Two people lift a 42 kg chiller by one recessed hand grip in its front panel and one in its rear panel, and each grip must bear 220 N upward from the fingers. The grip enters from outside through an opening 133 mm wide and 29 mm high in a 1 mm panel; behind it a welded steel channel offers a roof 14.5 mm above the opening's centre and a back wall whose near face lies 24 mm behind the panel's outer face, with two 3.6 mm holes 45 mm either side of the centre and 9 mm below it. It must hide the cut edges and feel smooth to the hand, and 3,000 are made a year.

Fingers need a smooth pocket, while steel close by can take the force. So I make the grip a thin liner, injection-moulded in ABS; 3,000 a year of one shape pay for a small mould.

The pocket has walls of about 2 mm and 1° of draft. Its roof lies about 0.25 mm under the channel's roof at the front and 0.65 mm at the back. Under load it gives by that much and then bears on the steel, so the plastic is squeezed rather than bent. A rim of 140 x 35 mm covers the opening's edges by about 3 mm.

The lifting fingers press with up to 220 N on the edge where the rim turns into the pocket, and a sharp corner there would not be smooth to the hand. So I round it to a radius of 1.5 mm all round the pocket's mouth, for which the 2 mm thick rim has room.

The pocket's floor rises toward the back, where only fingertips reach. The space below it holds two bosses that end on the channel's back wall. Each has a tapered hole 10.5 mm deep for a 2.9 mm tapping screw from behind, so no screw shows or touches the hand.

The model, in CadQuery:

```python
"""Grip."""

import cadquery as cq

GRIP_RIM = (140, 35)
GRIP_CUT = (133, 29)
GRIP_DEPTH = 24
GRIP_WALL = 2
MOUTH_R = 1.5
GRIP_SCREWS = [(-45, -9), (45, -9)]


def grip_scoop(inset):
    """The pocket of the grip, whose floor rises toward the back."""
    w, h = GRIP_CUT[0] - 0.4 - 2 * inset, GRIP_CUT[1] - 0.4 - 2 * inset
    scoop = (
        cq.Workplane("XY", origin=(0, 0, GRIP_WALL))
        .placeSketch(cq.Sketch().rect(w, h).vertices().fillet(3 - inset))
        .extrude(inset - GRIP_DEPTH - GRIP_WALL, taper=1)
    )
    above_floor = (
        cq.Workplane("YZ", origin=(0, -h / 2, -GRIP_WALL))
        .polyline([
            (-GRIP_DEPTH, 2 * GRIP_DEPTH),
            (GRIP_DEPTH, -2 * GRIP_DEPTH),
            (2 * GRIP_DEPTH, -2 * GRIP_DEPTH),
            (2 * GRIP_DEPTH, 2 * GRIP_DEPTH),
        ])
        .close()
        .extrude(w, both=True)
    )
    return scoop.intersect(above_floor)


grip = (
    cq.Workplane("XY")
    .placeSketch(cq.Sketch().rect(*GRIP_RIM).vertices().fillet(1.5))
    .extrude(GRIP_WALL, taper=1)
    .union(grip_scoop(0))
)
for x, y in GRIP_SCREWS:  # bosses under the floor
    foot = cq.Vector(x, y, -GRIP_DEPTH)
    grip = grip.union(cq.Workplane(obj=cq.Solid.makeCone(3, 3.2, 19, pnt=foot)))
    grip = grip.cut(cq.Workplane(obj=cq.Solid.makeCone(1.2, 1.1, 10.5, pnt=foot)))

grip = grip.cut(grip_scoop(GRIP_WALL))
mouth = grip.faces(">Z").val().innerWires()  # the lifting fingers press on this edge
result = grip.newObject(mouth).edges().fillet(MOUTH_R)
```
